Users raise a balanced glass screen by two grips on its outer face. Each grip is held from behind by two M4 screws, 64 mm apart on a horizontal line, which reach 7 mm past the soft pad between grip and glass. The pad is 145 x 21 mm and 1 mm thick. Normal effort is under 40 N, but one grip must survive a 100 N pull. With the screen fully up, the lower edge of a cover that juts out 80 mm from the glass stands 33.5 mm above the screws' line. This edge starts 25 mm out from the glass, and fingers must not be pinched there. Gloved hands, sleeves and 70% ethanol touch it many times a day. 800 a year.

A constant section can be sawn from an extrusion, so 800 a year need only one simple die. I choose 6063-T6, anodised against wear and wiping.

The foot is 23 mm wide and spreads the load over the pad. The flanks are hollow and end in an 8 mm bead 21 mm out, which gloved fingertips can hook from above or below. At the top of travel the bead stays 29 mm under the cover's edge, more than the 25 mm that a finger needs. The foot stays 22 mm under it, but its front lies 3 mm from the glass and the cover's edge 25 mm, so they are sqrt(22² + 22²) = 31 mm apart.

The grip is 147 mm long at the foot. Both ends are mitred at 58°, leaving about 82 mm at the bead, so there are no square ends to catch a sleeve. A bare mitre would run out in a 32° knife edge across the end of the foot, which can cut a glove or catch a sleeve. I round this edge to 0.5 mm, which takes 0.5 / tan(16°) - 0.5 = 1.2 mm off each end of the foot. So the bar is sawn 149.5 mm long at the tips. The round starts 1.7 mm from each tip and leaves 146 mm of flat foot, which backs the whole 145 mm pad. The other outer edges are less sharp, and are rounded to 0.5 mm by hand before anodising.

Two blind M4 threads are 9 mm deep in 11 mm holes, and take the screws' 7 mm without bottoming. A 100 N pull at the bead tips the foot about the pad's edge, 10.5 mm from the screws' line: 100 x 21 / 10.5 = 200 N, or 100 N a screw, which is little for M4.

CAD program (FreeCAD, mm):

```python
"""Handle."""

from math import radians, sqrt, tan

import FreeCAD as App
import Part
from FreeCAD import Vector

FRONT = Vector(0, -1, 0)
HANDLE_L = 149.5  # between the mitres' sharp tips; 147 once they are rounded
HANDLE_W = 23
HANDLE_H = 21
HANDLE_MITRE = 58
HANDLE_PITCH = 64
HANDLE_ROUND = 0.5  # the other outer edges get it by hand, before anodising


def holes(body, d, places, reach=8):
    """Blind round holes along y, reach deep from each place."""
    return body.cut([Part.makeCylinder(d / 2, 2 * reach, p - FRONT * reach, FRONT) for p in places])


def bar(section, length, mitres=(0, 0)):
    """A length of a section in the yz plane, from x = 0; mitres shorten it toward +y."""
    piece = section.translated(Vector(-50, 0, 0)).extrude(Vector(length + 100, 0, 0))
    box = piece.BoundBox
    low, high = box.YMin - 1, box.YMax + 1
    start, end = tan(radians(mitres[0])), tan(radians(mitres[1]))
    z = box.ZMin - 1
    outline = Part.makePolygon([
        Vector(low * start, low, z),
        Vector(length - low * end, low, z),
        Vector(length - high * end, high, z),
        Vector(high * start, high, z),
        Vector(low * start, low, z),
    ])
    return piece.common(Part.Face(outline).extrude(Vector(0, 0, box.ZLength + 2)))


def handle_section():
    """A flat foot, hollow flanks and a bead; y stands off the glass."""
    corner = Vector(0, 0, HANDLE_W / 2)
    foot = Vector(0, 2, HANDLE_W / 2)
    neck = Vector(0, HANDLE_H - 7, 3)
    bead = Vector(0, HANDLE_H - 3, 4)
    top = Vector(0, HANDLE_H, 0)
    chord = neck - foot
    sagitta = 13 - sqrt(13**2 - (chord.Length / 2) ** 2)
    flank = (foot + neck) * 0.5 + chord.cross(Vector(1, 0, 0)).normalize() * sagitta
    corner2, foot2, flank2, neck2, bead2 = [Vector(0, p.y, -p.z) for p in (corner, foot, flank, neck, bead)]
    return Part.Face(Part.Wire([
        Part.makeLine(corner2, corner),
        Part.makeLine(corner, foot),
        Part.Arc(foot, flank, neck).toShape(),
        Part.Arc(neck, bead, top).toShape(),
        Part.Arc(top, bead2, neck2).toShape(),
        Part.Arc(neck2, flank2, foot2).toShape(),
        Part.makeLine(foot2, corner2),
    ]))


HANDLE_TAP = 11  # drilled depth of the two M4 threads

handle = bar(handle_section(), HANDLE_L, (HANDLE_MITRE, HANDLE_MITRE)).translated(Vector(-HANDLE_L / 2, 0, 0))
tips = [e for e in handle.Edges if abs(e.CenterOfMass.x) > HANDLE_L / 2 - 0.01]  # the mitres' knife edges
handle = handle.makeFillet(HANDLE_ROUND, tips)
places = [Vector(i * HANDLE_PITCH / 2, 0, 0) for i in (-1, 1)]
handle = holes(handle, 4, places, HANDLE_TAP - 2)
handle = holes(handle, 3.3, places, HANDLE_TAP)

result = handle
Part.show(result)
```
